- A vehicle's front axle rocks on a fixed pin so that all wheels touch the floor. This is the bearing between the two, one at each end; 120 a year.
- It sits in a steel bar 10 mm thick, reamed to 16 mm.
- The pin is ground steel, 11.9 mm.
- Beyond the bar, 2 mm away, stands a fixed steel hanger.
- Radial load 800 N. When the vehicle brakes, up to 500 N pushes the bar toward the hanger.
- Motion: ±1.5°, slow, all day.
- It should last without attention, near a factory floor's dust.

Such a small swing never carries a ball round its track, so a ball bearing would dent. A plain bush suits it, turned from sintered bronze bar with graphite all through it, which slides dry. Solid phosphor bronze wouldn't last without attention: it holds no oil and the bore has no store of grease, so it would soon run dry on the pin and wear. An oil filling alone won't do: it takes a turning pin to draw the oil out, and this one slides only 0.16 mm either way. The bush is turned without coolant, which its pores would soak up.

- The 12 mm bore gives 0.1 mm on the pin; pressing in takes about half of that.
- The outside is 16.06 mm, a 0.06 mm press fit that stops the bush turning in the bar.
- Between the lead-ins the bore bears on 10.9 mm. Pressure is 800 / (12 x 10.9) = 6.1 MPa, low even for sintered bronze.
- A collar, 22 mm across and 1.5 mm thick, takes the braking push. It keeps steel off steel and leaves 0.5 mm to the hanger. 500 N on the 235 mm² of its flat face is 2.1 MPa.
- Edges have a 0.3 mm lead-in for pressing.

CAD program (FreeCAD, mm):

```python
"""Pivot bush, of sintered bronze with graphite all through it, which slides dry on the pin."""

import FreeCAD as App
import Part
from FreeCAD import Vector

EDGE = 0.3  # lead-in on turned edges
TIGHT = 0.06  # interference of a pressed bush
ROCKER = dict(t=10, pin=12, bush=16, collar=1.5)


def half_section():
    t = ROCKER["t"]
    top = t + ROCKER["collar"]
    body = (ROCKER["bush"] + TIGHT) / 2
    collar = (ROCKER["bush"] + 6) / 2
    bore = ROCKER["pin"] / 2
    outside = [
        (body - EDGE, 0),
        (body, EDGE),
        (body, t),
        (collar - EDGE, t),
        (collar, t + EDGE),
        (collar, top - EDGE),
        (collar - EDGE, top),
    ]
    inside = [
        (bore + EDGE, 0),
        (bore, EDGE),
        (bore, top - EDGE),
        (bore + EDGE, top),
    ]
    points = [Vector(r, 0, z) for r, z in outside + inside[::-1]]
    return Part.Face(Part.makePolygon(points + points[:1]))


result = half_section().revolve(Vector(0, 0, 0), Vector(0, 0, 1), 360)
Part.show(result)
```
